Close the top of a free-standing control cabinet, 540 mm deep and 500 mm wide, in a toolroom where water-based coolant drifts and drips; sixty cabinets are built a year. The four walls end 1468 mm above the floor, each with a flange turned 30 mm inward at the top and its outer face on the cabinet's outline. A post 42 mm square with a rounded outer corner fills each corner of the outline, and its plastic cap rises to 1470 mm. Cooling air enters through the door and leaves by a fan in the back, and no cable passes through the top.

The top only has to keep drips out and tie the four walls together. The walls already bring flanges 30 mm wide, so the roof needs no folds of its own. It is a flat sheet of DC01, laser cut, welded to the flanges and powder coated with the cabinet.

The outline is the full 540 x 500 mm, with its corners rounded to the posts' radius of 30 mm, so that it covers the posts. The edges therefore end flush with the walls and posts, and the plate lies on a flange along all four sides.

A sheet notched round the posts does not keep drips out at the corners. The notches only butt against the caps, and for 42 - 30 = 12 mm each way from a post's inner corner no flange lies under that joint, so water runs through it into the cabinet. The caps would reach 1470 - 1468 = 2 mm into the full sheet, so the posts' designer is asked to leave them out. The posts end at 1466 mm, 2 mm below the sheet, and this slit must be filled with sealant from outside after coating, or coolant creeps in over the hollow posts.

The sheet is 2 mm thick. Laid on the walls at 1468 mm, it ends at 1470 mm, and no rim stands above it to hold water. It weighs 0.269 m2 x 2 mm x 7.85 = 4.2 kg, which one person can place for welding.

There are no openings. Air and cables go elsewhere, and any hole here would lie straight above live equipment.

The part in CadQuery (millimetres):

```python
"""Cabinet roof."""

import cadquery as cq

CABINET_D, CABINET_W, CABINET_H = 540, 500, 1470
POST_R = 30  # outer corner of the posts, which the roof covers
ROOF_T = 2

panel_top = cq.Workplane("XY", origin=(0, 0, CABINET_H - ROOF_T))

roof = (
    panel_top.rect(CABINET_D, CABINET_W)
    .extrude(ROOF_T)
    .edges("|Z")
    .fillet(POST_R)
)

result = roof
```
